- The thigh of a walking robot swings between two supports. One is the drive's own output; this part is the other, on the outside.
- Datum: the hip's pitch axis, in the plane of the cheek's inner face; y is forward, z up.
- Hip yoke: its end face lies in that plane, from y = −62 to −51 and z = −20 to 20.
- Thigh: a Ø15 journal, 7 mm long, starts at the plane and points outward. It carries a 15 × 28 × 7 ball bearing.
- The thigh's Ø96 motor cover turns 2 mm inside the plane.
- The journal is pressed in after the bearing is seated, so the inner ring must be backed from outside. A cap with a Ø24 spigot closes the hole afterwards.
- Load: 560 N square to the axis, which is half the weight on one leg, doubled for a step.
- 120 a year, for left and right legs.

This is a flat link between a bearing and a bolted face, so I mill it from 10 mm plate. It is symmetric about its middle line, and one part serves both legs.

The thickness follows from the bearing: a 7 mm seat and a 3 mm shoulder. The hole through the shoulder is Ø24, so it holds the outer ring only and lets a sleeve reach the inner one during pressing. The round end has a radius of 23 mm, which leaves 9 mm of metal round the seat.

Toward the yoke the plate narrows only to 40 mm, the height of the yoke's face. Three M5 screws stand in a row at y = −56.5, spread over 26 mm. The load's moment there is 560 N × 56.5 mm = 32 N m, or about 1.2 kN on each outer screw. That is why they stand as far apart as the face allows comfortably. Their heads are sunk 5.5 mm and lie 0.5 mm below the outside.

7075 gives the bearing a hard seat; bending stress in the plate is low.

The part in CadQuery (millimetres):

```python
"""Hip cheek. x points outward along the pitch axis; the inner face, the brief's datum plane, lies at x = 65."""

import math
import cadquery as cq

FREE_HOLE = {2: 2.4, 2.5: 2.9, 3: 3.4, 4: 4.5, 5: 5.5, 6: 6.6}
HEAD_HOLE = {2: 4.2, 2.5: 5.1, 3: 6.2, 4: 7.6, 5: 9.2, 6: 11}
TIGHT = 0.02
LEAD = 0.4

BEARINGS = {"6700": (10, 15, 4), "6702": (15, 21, 4), "6704": (20, 27, 4), "6901": (12, 24, 6), "6902": (15, 28, 7), "6202": (15, 35, 11), "6004": (20, 42, 12)}


def behind(name):
    """The bore of the shoulder behind a bearing: it touches the outer ring only."""
    return BEARINGS[name][1] - 4


def seat_for(name):
    return BEARINGS[name][1] - TIGHT / 2


YOKE = 10
HIP_CHEEK_X = 65

# Cap screws across the joint face; the grip is what lies under a head.
# Every thread in metal is set with medium threadlocker.
SCREW_M = 5
SCREW_GRIP = 4.5
SCREW_SPOTS = [(-56.5, z) for z in (-13, 0, 13)]

# The outline wraps a circle about the pitch axis; its flanks run tangent to it.
HUB_R = 23
FOOT_Y, FOOT_Z = -62, 20
angle = math.atan2(FOOT_Z, FOOT_Y) - math.acos(HUB_R / math.hypot(FOOT_Y, FOOT_Z))
tangent_y, tangent_z = HUB_R * math.cos(angle), HUB_R * math.sin(angle)

inner = cq.Workplane("YZ", origin=(HIP_CHEEK_X, 0, 0))
outer = cq.Workplane("YZ", origin=(HIP_CHEEK_X + YOKE, 0, 0))

cheek = (
    inner
    .moveTo(FOOT_Y, FOOT_Z)
    .lineTo(FOOT_Y, -FOOT_Z)
    .lineTo(tangent_y, -tangent_z)
    .threePointArc((HUB_R, 0), (tangent_y, tangent_z))
    .close()
    .extrude(YOKE)
)

# bearing seat, with its shoulder and lead-in
cheek = (
    cheek
    .cut(inner.circle(behind("6902") / 2).extrude(YOKE))
    .cut(inner.circle(seat_for("6902") / 2).extrude(BEARINGS["6902"][2]))
    .faces("<X")
    .edges(cq.selectors.RadiusNthSelector(0))
    .chamfer(LEAD)
)

# counterbored screw holes
cheek = (
    cheek
    .copyWorkplane(outer)
    .pushPoints(SCREW_SPOTS)
    .cboreHole(FREE_HOLE[SCREW_M], HEAD_HOLE[SCREW_M], YOKE - SCREW_GRIP)
)

result = cheek
```
